Cover the lower side of a warehouse robot, above and between two wheels of 165 mm whose axles stand 82.5 mm above the rail and 208 mm either side of the middle. The cover rides on the wheels' carrier plate, on M4 spacers 32 mm long: seven at a height of 261 mm, at −265, −125, −105, −15, 85, 105 and 240 mm from the middle, and one at 56 mm in the middle. Posts stand 309 mm to either side, a panel begins at a height of 279 mm, and a passing robot limits everything to 37.5 mm from the plate. No tool may cost over 20,000 euro, for 1,000 covers a year.

A steel injection mould for a part 610 mm wide breaks the tool limit, so the skirt is thermoformed from PC-ABS, then drilled and trimmed on a router. That asks for one even wall, here 2.5 mm, with 4° of draft and a rounded front edge.

The face rests on the spacers and ends 34.5 mm from the plate. Screw heads add 2.3 mm and stay inside the limit.

Sides at 305 mm clear the posts by 4 mm, and the top at 276 leaves 3 mm to the panel. Round each wheel the edge follows a radius of 90 mm, 7.5 mm off the tyre, then runs level to the side, so a wheel can be drawn out forwards.

Between the wheels a tongue reaches down to the lowest screw. It is formed longer and cut off at 22 mm, which leaves the foot open. Two creases, 1 mm deep, mark the face near the arches.

CAD program (FreeCAD, mm):

```python
"""Left skirt; y is the height above the rail, and z = 0 lies 10 mm behind the carrier plate's outer face."""

import FreeCAD as App
import Part
from FreeCAD import Vector
from math import cos, radians, sqrt, tan

CELL, PASSING_GAP = (560, 760), 5
WIDTH = CELL[0] - PASSING_GAP
CAVITY_X = 230
SKIN = WIDTH / 2 - CAVITY_X
CLEAR = {3: 3.4, 4: 4.5, 5: 5.5, 6: 6.6, 10: 11}  # ISO 273 medium
TYRE_D = 165
AXLE_V = TYRE_D / 2
CARRIER_W = 10
SIDE_WHEEL_U = 208
COVER_T, COVER_DRAFT, COVER_RIM, ARCH_R = 2.5, 4, 20, 90
SPACER_L = 32
COVER_FACE = CARRIER_W + SPACER_L + COVER_T
SKIRT_U, SKIRT_V, SKIRT_CORNERS, SKIRT_EDGE = 305, (22, 276), (26, 14), 7
SKIRT_SCREWS = [(u, 261) for u in (-265, -125, -105, -15, 85, 105, 240)] + [(0, 56)]
CREASE, CREASES, CREASE_DEPTH, CREASE_FLANK = (85, 8), [(-117, 175), (117, 175)], 1, 70


def rounded_wire(corners, z):
    """A closed wire through square corners, each given as (x, y, radius)."""
    points = [Vector(x, y, z) for x, y, r in corners]
    arcs = []
    for i, (x, y, r) in enumerate(corners):
        p = points[i]
        back = (points[i - 1] - p).normalize()
        ahead = (points[(i + 1) % len(points)] - p).normalize()
        middle = p + (back + ahead) * (r * (1 - 1 / sqrt(2)))
        arcs.append((p + back * r, middle, p + ahead * r))
    edges = []
    for i, arc in enumerate(arcs):
        edges.append(Part.Arc(*arc).toShape())
        edges.append(Part.LineSegment(arc[2], arcs[(i + 1) % len(arcs)][0]).toShape())
    return Part.Wire(edges)


def arched_outline(half, wheel_u, foot, top, radii, inset, z):
    """A band above two wheels, with a tongue that runs down between them and on past its foot."""
    arch, tongue = AXLE_V + ARCH_R, wheel_u - ARCH_R
    right = [
        (tongue - inset, foot - 40 + inset, 20 - inset),
        (tongue - inset, arch + inset, ARCH_R + inset),
        (half - inset, arch + inset, radii[1] - inset),
        (half - inset, top - inset, radii[0] - inset),
    ]
    return rounded_wire(right + [(-u, v, r) for u, v, r in reversed(right)], z)


def pan(rim, face, edge, draft_angle, wall=0):
    """The solid under a thermoformed skin, from its rim to its face; with wall, the room inside that skin."""
    top = face - wall
    inset = wall / cos(radians(draft_angle))
    sections = [
        arched_outline(SKIRT_U, SIDE_WHEEL_U, *SKIRT_V, SKIRT_CORNERS, d, z)
        for d, z in ((inset, rim), (inset + (top - rim) * tan(radians(draft_angle)), top))
    ]
    solid = Part.makeLoft(sections, True, True)
    face_edges = [e for e in solid.Edges if all(abs(v.Z - top) < 1e-4 for v in e.Vertexes)]
    return solid.makeFillet(edge - wall, face_edges)


def slot_wire(spot, length, width, z):
    u, v = spot
    r = width / 2
    c = length / 2 - r
    a, b = Vector(u - c, v - r, z), Vector(u + c, v - r, z)
    d, e = Vector(u + c, v + r, z), Vector(u - c, v + r, z)
    return Part.Wire([
        Part.LineSegment(a, b).toShape(),
        Part.Arc(b, Vector(u + c + r, v, z), d).toShape(),
        Part.LineSegment(d, e).toShape(),
        Part.Arc(e, Vector(u - c - r, v, z), a).toShape(),
    ])


def skirt_form(wall=0):
    wider = 2 * wall * tan(radians(90 - CREASE_FLANK) / 2)
    narrower = wider - 2 * CREASE_DEPTH * tan(radians(CREASE_FLANK))
    form = pan(COVER_RIM, COVER_FACE, SKIRT_EDGE, COVER_DRAFT, wall)
    top = COVER_FACE - wall
    for spot in CREASES:
        floor = slot_wire(spot, CREASE[0] + narrower, CREASE[1] + narrower, top - CREASE_DEPTH)
        mouth = slot_wire(spot, CREASE[0] + wider, CREASE[1] + wider, top)
        form = form.cut(Part.makeLoft([floor, mouth], True, True))
    return form


def make_left_skirt():
    skirt = skirt_form().cut(skirt_form(COVER_T))
    skirt = skirt.cut(Part.makeBox(WIDTH, 100, SKIN, Vector(-WIDTH / 2, SKIRT_V[0] - 100, 0)))
    for u, v in SKIRT_SCREWS:
        skirt = skirt.cut(Part.makeCylinder(CLEAR[4] / 2, SKIN, Vector(u, v, 0)))
    return skirt


result = make_left_skirt()
Part.show(result)
```
